Body of a 1:36 spacecraft display model, 70 mm outside; all else hangs on it. Measure z from its aft rim.

- A 67.6 mm floor enters from aft and stops at z 10. Its 3.6 mm key sits at radius 31.8, 165°, and passes that stop.
- A 69 mm deck lies on the forward rim, z 30.5, with a 67.6 mm ring inside.
- The forward edge lets through two hoods, 3.6 wide, down to z 24.9 at 37.5° and 52.5°; a 1 mm tongue below the rim from -84.5° to -44°; and an oval window, 6 x 2.5, centred on the rim at -38.5°.
- Two 0.7 mm wires leave at z 25.3, -107.9° and -118.1°; a glue needle must pass there first.
- A solar sheet, 0.39 thick, wraps the outside from z 0.4. Guard its edge and mark its start at 195°.

A hand grips with 50 N. Limit 10 g; 24 a year.

Mass settles the material: with a 1 mm wall, ABS gives about 7 g and aluminium about 18 g. Open at both ends, that wall would see 108 MPa under 50 N, so I rely on the glued floor and deck to keep it round.

I turn it from tube in one chucking, so that the 68 mm bore, the rim and the ledge run true. The ledge, 1 mm thick with a 65 mm bore, stops the floor at z 10, and a 4 mm keyway in it takes the key. Outside, a lip of 70.8 mm stands 0.4 mm high, just enough to cover the sheet's edge.

The openings are milled from the forward rim: notches 4.2 mm wide down to z 24.5, a slit 1.3 mm deep, and the window's half-oval seat. The wires get 2.4 mm ports, wide enough for the needle. A 0.8 mm hole at 195° holds a pin against which the sheet is started.

The model, in CadQuery:

```python
"""Drum."""

import math
import cadquery as cq

CUT_PLAY = 0.4  # usual play where a laser-cut or printed face is one side of the fit
DRUM_D, DRUM_L = 70, 30.5
DRUM_BORE = 68
LIP_D, LIP_L = 70.8, 0.4  # the solar wrap is laid against the lip, which guards its edge
LEDGE_Z, LEDGE_BORE, LEDGE_L = 10, 65, 1  # the aft floor seats here
KEY_A, KEY_R, KEYWAY_D = 165, 31.8, 4  # a notch in the ledge clocks the aft floor
NOTCH_A, NOTCH_W, NOTCH_Z = (37.5, 52.5), 4.2, 24.5
NOTCH_R = 30.5  # how far in the notches reach
SLIT_A, SLIT_DEPTH = (-85, -43), 1.3
WINDOW_A, WINDOW_W, WINDOW_H = -38.5, 6, 2.5
WRAP_JOINT_A = 195
INDEX_D, INDEX_Z = 0.8, 15  # the wrap is started against a pin held in this hole
DECK_T = 1
DECK_Z = DRUM_L + DECK_T
PROBE_A = -113
PROBE_PORT_A, PROBE_PORT_Z, PROBE_PORT_D = 5.1, 25.3, 2.4  # the wall's holes leave room for the glue needle


def polar(radius, angle):
    return radius * math.cos(math.radians(angle)), radius * math.sin(math.radians(angle))


def radial(angle, radius, z):
    """A plane that faces outward there; its y lies along the axis."""
    return cq.Plane(origin=(*polar(radius, angle), z), xDir=(*polar(1, angle + 90), 0), normal=(*polar(1, angle), 0))


def half_section(*corners):
    """A sketch through corners (radius, height), to be revolved."""
    return cq.Workplane("XZ").polyline(corners).close()


def wall_holes():
    """(angle, station, diameter) of the probes' two ports and the wrap's index hole."""
    return [*[(PROBE_A + side * PROBE_PORT_A, PROBE_PORT_Z, PROBE_PORT_D) for side in (1, -1)], (WRAP_JOINT_A, INDEX_Z, INDEX_D)]


bore_r, ledge_r = DRUM_BORE / 2, LEDGE_BORE / 2
drum = half_section((bore_r, 0), (LIP_D / 2, 0), (LIP_D / 2, LIP_L), (DRUM_D / 2, LIP_L), (DRUM_D / 2, DRUM_L), (bore_r, DRUM_L),
                    (bore_r, LEDGE_Z + LEDGE_L), (ledge_r, LEDGE_Z + LEDGE_L), (ledge_r, LEDGE_Z), (bore_r, LEDGE_Z)
                    ).revolve(360, (0, 0, 0), (0, 1, 0))

# Keyway in the ledge
drum = drum.cut(cq.Workplane("XY", origin=(*polar(KEY_R, KEY_A), LEDGE_Z)).circle(KEYWAY_D / 2).extrude(LEDGE_L))

# Sun sensor notches
notch = cq.Workplane("XY", origin=(NOTCH_R, 0, NOTCH_Z)).box(DRUM_D / 2, NOTCH_W, DRUM_L, centered=(False, True, False))
for angle in NOTCH_A:
    drum = drum.cut(notch.rotate((0, 0, 0), (0, 0, 1), angle))

# Slit for the locating ring's tongue
slit = half_section((NOTCH_R, DRUM_L - SLIT_DEPTH), (DRUM_D, DRUM_L - SLIT_DEPTH), (DRUM_D, DECK_Z), (NOTCH_R, DECK_Z)
                    ).revolve(SLIT_A[1] - SLIT_A[0], (0, 0, 0), (0, 1, 0))
drum = drum.cut(slit.rotate((0, 0, 0), (0, 0, 1), SLIT_A[0]))

# Seat of the sensor window
drum = drum.cut(cq.Workplane(radial(WINDOW_A, NOTCH_R, DRUM_L)).slot2D(WINDOW_W + CUT_PLAY, WINDOW_H).extrude(DRUM_D / 2))

for angle, z, d in wall_holes():
    drum = drum.cut(cq.Workplane(radial(angle, NOTCH_R, z)).circle(d / 2).extrude(DRUM_D / 2))

result = drum
```
